Friction hinge for a small lid: this part is fixed to the lid, turns with it round a fixed ground shaft, and holds it at any angle.

From the shaft's axis, with the lid shut and x pointing backwards (mm):
- Shaft: 8 h6, steel, dry.
- Moment to hold: 0.21 N m at worst, with a factor of three. The friction must last as parts wear, and be adjustable.
- The lid's frame lies 10 below the axis and ends at x −21. Two M3 screws come up through it at x −35 and −24.
- A 4 mm spring peg is pressed in at x −29.5, level with the axis; the spring lifts it with 7 N.
- A cable drum beside the part has an M3 thread at x −9, level with the axis, and must be turned along.
- Room along the shaft: 10. Round it, the lid's inside has a radius of 21.5.
- 1,000 a year.

Acetal runs dry on ground steel without sticking, so the block is a slit clamp, milled from it with a bore fitted to the shaft.

Behind the shaft a 3 mm slit parts two jaws, each 6 mm thick above or below the bore. An M4 bolt, 7 mm from the axis, pulls them together through four disc springs of 210 N. Acetal creeps and wears, and the springs keep up the force; the bolt sets it. The jaws flex about 7 mm in front of the axis, so each presses on the shaft with about 420 N. With friction of 0.22 that gives 2 x 420 x 0.22 x 0.004 = 0.74 N m, an estimate to be tested. The jaw's root sees 210 x 7/60 = 25 MPa.

A long foot runs forward on the lid's frame and takes the two M3 screws and the spring peg. A sunk screw through the block, 9 mm from the axis, drives the drum.

The model, in FreeCAD:

```python
"""Brake block. A slit clamp that turns with the lid and rubs on the shaft with about 0.74 N m."""

import math
import FreeCAD as App
import Part
from FreeCAD import Vector

HINGE_Y, HINGE_Z = 142, 266
FRAME_TOP = 256
SHAFT_D = 8
DRIVE_R = 9
BRAKE_T = 10
BRAKE_SCREWS = [107, 118]
BRAKE_CLAMP = 7
BRAKE_JAW = 10
PEG_Y = 112.5
BRAKE_END = 12.5
BRAKE_SLIT = 3
LEAD_IN = 0.3


def tan(degrees):
    return math.tan(math.radians(degrees))


def pegs(spots, d, start, end, draft=0, plane=App.Placement()):
    """Round bosses or holes, d across at start, that narrow toward end."""
    length = abs(end - start)
    tip = d / 2 - length * tan(draft)
    way = plane.Rotation.multVec(Vector(0, 0, math.copysign(1, end - start)))
    shapes = []
    for u, v in spots:
        base = plane.multVec(Vector(u, v, start))
        if draft:
            shapes.append(Part.makeCone(d / 2, tip, length, base, way))
        else:
            shapes.append(Part.makeCylinder(d / 2, length, base, way))
    return shapes


def bores(spots, d, start, end):
    """Fitted holes with a lead-in at start."""
    lead_end = start + math.copysign(LEAD_IN, end - start)
    return pegs(spots, d, start, end) + pegs(spots, d + 2 * LEAD_IN, start, lead_end, 45)


# spots are (z, x), depths are y
ALONG_Y = App.Placement(Vector(0, 0, 0), App.Rotation(Vector(0, 0, 1), Vector(1, 0, 0), Vector(0, 1, 0)))

foot = FRAME_TOP - HINGE_Z
points = [(-39, foot), (BRAKE_END, foot), (BRAKE_END, BRAKE_JAW), (-10, BRAKE_JAW), (-17, 5), (-39, 5)]
outline = Part.makePolygon([Vector(x, y, 0) for x, y in points + points[:1]])
brake = Part.Face(outline).extrude(Vector(0, 0, BRAKE_T))


def upright_edges(shape, x0, x1):
    return [e for e in shape.Edges if e.BoundBox.ZLength > BRAKE_T / 2 and x0 < e.CenterOfMass.x < x1]


ends = upright_edges(brake, -39.1, -38.9) + upright_edges(brake, BRAKE_END - 0.1, BRAKE_END + 0.1)
brake = brake.makeFillet(1, ends)
brake = brake.makeFillet(4, upright_edges(brake, -20, 0))

cuts = [Part.makeBox(BRAKE_END + 1, BRAKE_SLIT, BRAKE_T, Vector(0, -BRAKE_SLIT / 2, 0))]
cuts += bores([(0, 0)], SHAFT_D, BRAKE_T, 0)
cuts += pegs([(PEG_Y - HINGE_Y, 0)], 4, BRAKE_T, 0)
cuts += pegs([(-DRIVE_R, 0)], 3.4, 0, BRAKE_T)
cuts += pegs([(-DRIVE_R, 0)], 6, 0, 3.5)
cuts += pegs([(BRAKE_T / 2, BRAKE_CLAMP)], 4.3, foot, 0, plane=ALONG_Y)
cuts += pegs([(BRAKE_T / 2, BRAKE_CLAMP)], 4, 0, BRAKE_JAW, plane=ALONG_Y)
cuts += pegs([(BRAKE_T / 2, y - HINGE_Y) for y in BRAKE_SCREWS], 3, foot, 5, plane=ALONG_Y)
for tool in cuts:
    brake = brake.cut(tool)

result = brake.removeSplitter()
Part.show(result)
```
